On a dispensing head, a clamp ring grips a syringe 25 mm across. This part joins the ring to the head's tool plate. Heights are below the tool plate's top row of threads.

- Tool plate: flat, ending 64 mm down, with M3 threads in pairs 32 mm apart, in four rows 14 mm apart. The top row stays free, so that a buyer can refit the holder one row higher.
- Ring: 8 mm thick, with a flat back 38 mm wide, 19 mm behind the syringe's axis. Two M3 threads in that back, 22 mm apart and 7 mm deep, lie 6.5 mm down.
- The syringe's axis must stand 27 mm ahead of the tool plate.
- A needle support crosses below, 72 mm down.
- A careless hand may press down on the syringe with 100 N.
- The holder comes off from the front with a hexagon key. 300 a year.

The syringe's axis leaves exactly 27 - 19 = 8 mm between tool plate and ring, so this is an 8 mm plate, milled from 6061-T6 on both sides.

The ring is screwed on from behind. Its two M3 heads are countersunk, because the back has to lie flat on the tool plate.

Six M3 screws hold the plate from the front, in the three lower rows, with heads sunk 3.2 mm. The highest counterbores start just under the ring. A hand's 100 N at 27 mm tips the holder about the tool plate's lower edge, 50 mm below the top screws: 2,700 / 50 / 2 = 27 N each, which is little for M3. Since the rows have the tool plate's own pitch, the holder also fits one row up.

The plate is 50 mm wide and 69 mm long, and ends 0.5 mm above the needle support. Its lower end narrows to 26 mm and has two spare M4 threads.

The model, in FreeCAD:

```python
"""Holder plate. X points up, and the tool plate's top row of threads is at x = -60.5. The back, which lies on the tool plate, is at z = 0."""

import math
import FreeCAD as App
import Part
from FreeCAD import Vector

TAP_SIZE = 4
CLEARANCE = {3: 3.4, 4: 4.5, 5: 5.5, 6: 6.6, 8: 9}
COUNTERBORE = {3: 6, 4: 8, 5: 9.5, 6: 11}
COUNTERSINK = {3: 6.72, 4: 8.96}  # ISO 10642
HOLDER_TOP, HOLDER_W, HOLDER_L, HOLDER_T, HOLDER_TAPER, HOLDER_TIP, HOLDER_SINK = -63, 50, 69, 8, 24, 26, 3.2
HOLDER_ROWS = [HOLDER_TOP + 2.5 - 14 * k for k in range(4)]  # the tool plate has one free row above the holder
HOLDER_SCREWS = [(x, y) for x in HOLDER_ROWS[1:] for y in (-16, 16)]
HOLDER_SPARE = [(HOLDER_TOP - 64, y) for y in (-4, 4)]
RING_T = 8
RING_SCREWS = 22


def pair(distance, about=0):
    return (about - distance / 2, about + distance / 2)


def outline(*corners):
    """A sketch through corners (a, b), or (a, b, radius) where they are rounded."""
    points = [Vector(c[0], c[1], 0) for c in corners]
    arcs = []
    for i, corner in enumerate(corners):
        p = points[i]
        if len(corner) == 2:
            arcs.append((p, p, p))
            continue
        radius = corner[2]
        back = (points[i - 1] - p).normalize()
        ahead = (points[(i + 1) % len(points)] - p).normalize()
        half = back.getAngle(ahead) / 2
        reach = radius / math.tan(half)
        middle = (back + ahead).normalize() * (radius / math.sin(half) - radius)
        arcs.append((p + back * reach, p + middle, p + ahead * reach))
    edges = []
    for i, (start, middle, end) in enumerate(arcs):
        if len(corners[i]) == 3:
            edges.append(Part.Arc(start, middle, end).toShape())
        edges.append(Part.LineSegment(end, arcs[(i + 1) % len(arcs)][0]).toShape())
    return Part.Face(Part.Wire(edges))


def holder_outline():
    low, w, tip = HOLDER_TOP - HOLDER_L, HOLDER_W / 2, HOLDER_TIP / 2
    return outline((HOLDER_TOP, -w, 1), (HOLDER_TOP, w, 1), (low + HOLDER_TAPER, w, 5), (low, tip, 2), (low, -tip, 2), (low + HOLDER_TAPER, -w, 5))


plate = holder_outline().extrude(Vector(0, 0, HOLDER_T))

# Counterbored screws, with their heads at the front
for x, y in HOLDER_SCREWS:
    plate = plate.cut(Part.makeCylinder(CLEARANCE[3] / 2, HOLDER_T, Vector(x, y, 0)))
    plate = plate.cut(Part.makeCylinder(COUNTERBORE[3] / 2, HOLDER_SINK, Vector(x, y, HOLDER_T - HOLDER_SINK)))

# Ring screws, countersunk at 90 degrees from the back
for y in pair(RING_SCREWS):
    at = Vector(HOLDER_TOP - RING_T / 2, y, 0)
    plate = plate.cut(Part.makeCylinder(CLEARANCE[3] / 2, HOLDER_T, at))
    plate = plate.cut(Part.makeCone(COUNTERSINK[3] / 2, 0, COUNTERSINK[3] / 2, at))

# Tapped holes
for x, y in HOLDER_SPARE:
    plate = plate.cut(Part.makeCylinder(TAP_SIZE / 2, HOLDER_T, Vector(x, y, 0)))

result = plate
Part.show(result)
```
